A spacer member joins the two side members of a gripper frame and hangs the frame from a robot's tool plate.

1. The side members are 30 mm square, with centre lines 400 mm apart. This part fits between them, flush above and below.
2. At each end an M8 screw comes through the side member on the centre line and stands 14 mm out of its inner face.
3. The tool plate lies on top, with M5 screws 40 mm to each side of the middle.
4. An air cylinder's bracket hangs underneath, with M5 screws 19 mm to each side of the middle. It pulls with up to 375 N.
5. Low mass matters.

Two go into each robot, so 600 a year.

Flush joints with 30 mm members and M5 fittings above and below point to a 30 × 30 slotted aluminium profile. Slot nuts take the plate's and the bracket's screws, so neither face needs a hole, and the fitter can slide both into line.

The length is what lies between the side members: 400 − 30 = 370. The saw cut has to be square, because the bar's ends set the frame's corners.

For the end screws the profile already has what I need. Its core hole is 6.8 across, the tapping size for M8, so it is only tapped, 18 deep. The screw uses 14 of that and can't bottom.

No other machining is needed.

CAD program (build123d, mm):

```python
"""Cross bar."""

from typing import NamedTuple
from build123d import *

LEAD_IN = 0.6  # chamfer at seats, spigots and shaft ends
PITCH = {3: 0.5, 4: 0.7, 5: 0.8, 6: 1, 8: 1.25, 10: 1.5, 12: 1.75, 16: 2}
BAR_Y = 200
PROFILE = 30
SLOT_WIDE, SLOT_LIP, SLOT_ROOM, SLOT_DEEP, PROFILE_CORE, PROFILE_CELL = 8.2, 2.2, 16.5, 9, 6.8, 4.6  # 30 x 30 profile, slot 8, with hollow corners
X = Vector(1, 0, 0)
Z = Vector(0, 0, 1)


def facing(at, normal):
    """A place on a face: z is the face's normal, and on an upright face y points up."""
    return Location(Plane(at, x_dir=X if abs(normal.Z) > 0.999 else Z.cross(normal), z_dir=normal))


def corners(wide, high):
    return [(-wide / 2, -high / 2), (wide / 2, -high / 2), (wide / 2, high / 2), (-wide / 2, high / 2)]


def side(x):
    return Plane.YZ.offset(x)


class Holes(NamedTuple):
    """Like holes, each going in against the z of its place.

    kind: drill (through), blind, tap, tap through, ream (blind), bore (flat floor) or seat (a bore that fits, with a lead-in)."""

    at: list
    d: float
    depth: float
    kind: str = "drill"
    pitch: float = 0

    @property
    def lead(self):
        return self.pitch or PITCH[self.d]

    @property
    def drill(self):
        return round(self.d - self.lead + 0.01, 1) if self.kind.startswith("tap") else round(self.d - 0.2, 1) if self.kind == "ream" else self.d

    @property
    def drilled(self):
        """How deep the drill's full diameter goes."""
        return self.depth + (2 * self.lead if self.kind == "tap" else 0.5 * (self.kind == "ream"))


def hole_shape(holes):
    r, depth = holes.d / 2, holes.depth
    outline = [(0, 0), (r, 0), (r, -depth), (0, -depth)]
    if holes.kind == "seat":
        outline[1:2] = [(r + LEAD_IN, 0), (r, -LEAD_IN)]
    if holes.kind in ("tap", "ream", "blind"):
        core = holes.drill / 2
        outline[3:] = [(core, -depth), (core, -holes.drilled)] * (core < r) + [(0, -holes.drilled - 0.6 * core)]
    return Solid.revolve(Face(Wire.make_polygon([(x, 0, z) for x, z in outline])), 360, Axis.Z)


def drill(*groups):
    """Takes the holes out of the part that is being built."""
    for holes in groups:
        with Locations(holes.at):
            add(hole_shape(holes), mode=Mode.SUBTRACT)


def on_hub(x, normal=X):
    return facing((x, 0, 0), normal)


def profile_outline():
    """The corners of the 30 x 30 profile, round its four slots."""
    half, lip, floor = PROFILE / 2, PROFILE / 2 - SLOT_LIP, PROFILE / 2 - SLOT_DEEP
    slot = [(half, SLOT_WIDE / 2), (lip, SLOT_WIDE / 2), (lip, SLOT_ROOM / 2), (floor + 4, SLOT_ROOM / 2), (floor, SLOT_ROOM / 2 - 4)]
    quarter = [(half - 1, -half), (half, 1 - half), *[(u, -v) for u, v in slot], *slot[::-1]]
    return [tuple(Vector(p).rotate(Axis.Z, 90 * k))[:2] for k in range(4) for p in quarter]


def profile_cells():
    """The corners of the cell in each of the profile's corners."""
    pitch = (PROFILE + SLOT_ROOM) / 2
    return [[(x + u, y + v) for u, v in corners(PROFILE_CELL, PROFILE_CELL)] for x, y in corners(pitch, pitch)]


def frame_bar(length, *holes):
    with BuildPart() as bar:
        with BuildSketch(side(-length / 2)):
            Polygon(*profile_outline(), align=None)
            Circle(PROFILE_CORE / 2, mode=Mode.SUBTRACT)
            for cell in profile_cells():
                Polygon(*cell, align=None, mode=Mode.SUBTRACT)
        extrude(amount=length)
        drill(*holes)
    return bar.part


CROSS_LENGTH = 2 * BAR_Y - PROFILE
CROSS_BAR_THREADS = Holes([on_hub(hand * CROSS_LENGTH / 2, X * hand) for hand in (-1, 1)], 8, 18, "tap through")

result = frame_bar(CROSS_LENGTH, CROSS_BAR_THREADS)
```
